- Turned by a sliding bar, this screw pulls the front jaw of a bench vise closed and draws it open again.
- Datum: the outer face of the jaw's front wall; distances run inwards.
- Wall: 12 mm thick, with a 15 mm hole. Closing force is pushed onto its outer face.
- Behind it sit a spring of 20 mm outside and 16 mm inside diameter, held at 15 mm length, a 2.5 mm washer with a 15 mm bore, and a 4 mm split pin across the screw.
- Nut: Tr14 x 3, 32 mm long. It starts at 95 mm with the jaws closed and at 205 mm when they are 110 mm open.
- Bar: 11.1 mm round, slides across the screw's outer end.
- Load: 200 N at 114 mm on the bar; pull up to 10.7 kN.
- Damp, greased yearly. 20,000 a year at low cost.

At full opening the nut ends at 237 mm, so a 244 mm shank keeps it full of thread. The root of a Tr14 thread is 10.5 mm: 10.7 kN gives 124 MPa of tension, about 155 with the torsion, which C45 carries.

Outside the wall the screw needs a shoulder and room for the bar. A head of 25 mm diameter and 35 mm length gives both, and leaves 6.75 mm of steel on each side of the 11.5 mm cross hole. Turned from 25 mm bar, the part would lose over half its steel, so I gather the head from wire in three blows and roll the thread.

Rolling raises the thread from a 12.05 mm blank, so that part of the shank is reduced first. The first 48 mm stay plain at 14 mm, where the wall, spring and washer sit. The pin hole lies 31.3 mm from the shoulder, just behind the washer. Nickel plating resists the damp.

CAD program (OpenSCAD, mm):

```openscad
// Lead screw. The shoulder lies on z = 0, and the shank points to +z.

$fn = 96;

FRONT_WALL = 12;
SCREW_D = 14;
LEAD = 3;
SHANK_L = 244;
THREAD_START = 56;
SCREW_BLANK_D = SCREW_D - 0.65 * LEAD;
PLAIN_L = 48;
SPRING_L = 15;
WASHER_T = 2.5;
PIN_HOLE_D = 4;
PIN_D = 3.6;
PIN_X = FRONT_WALL + SPRING_L + WASHER_T + PIN_D / 2;
HEAD_D = 25;
HEAD_L = 35;
HANDLE_X = -22;
HANDLE_HOLE_D = 11.5;

HEAD_END_R = 0.8;
SHOULDER_R = 0.5;

r = SCREW_D / 2;
blank = SCREW_BLANK_D / 2;

// Points of an arc about (x, y), from angle a0 to a1.
function arc(x, y, radius, a0, a1, steps = 16) =
    [for (i = [0 : steps])
        let (a = a0 + (a1 - a0) * i / steps)
        [x + radius * cos(a), y + radius * sin(a)]];

module profile() {
    polygon(concat(
        [[0, -HEAD_L]],
        arc(HEAD_D / 2 - HEAD_END_R, -HEAD_L + HEAD_END_R, HEAD_END_R, -90, 0),
        arc(HEAD_D / 2 - SHOULDER_R, -SHOULDER_R, SHOULDER_R, 0, 90),
        arc(r + SHOULDER_R, SHOULDER_R, SHOULDER_R, 270, 180),
        [
            [r, PLAIN_L],
            [blank, PLAIN_L + LEAD],
            [blank, THREAD_START],
            [r, THREAD_START],
            [r, SHANK_L],
            [0, SHANK_L]
        ]
    ));
}

module cross_hole(z, d) {
    translate([0, 0, z])
        rotate([0, 90, 0])
            cylinder(d = d, h = 40, center = true);
}

difference() {
    rotate_extrude() profile();
    cross_hole(HANDLE_X, HANDLE_HOLE_D);
    cross_hole(PIN_X, PIN_HOLE_D);
}
```
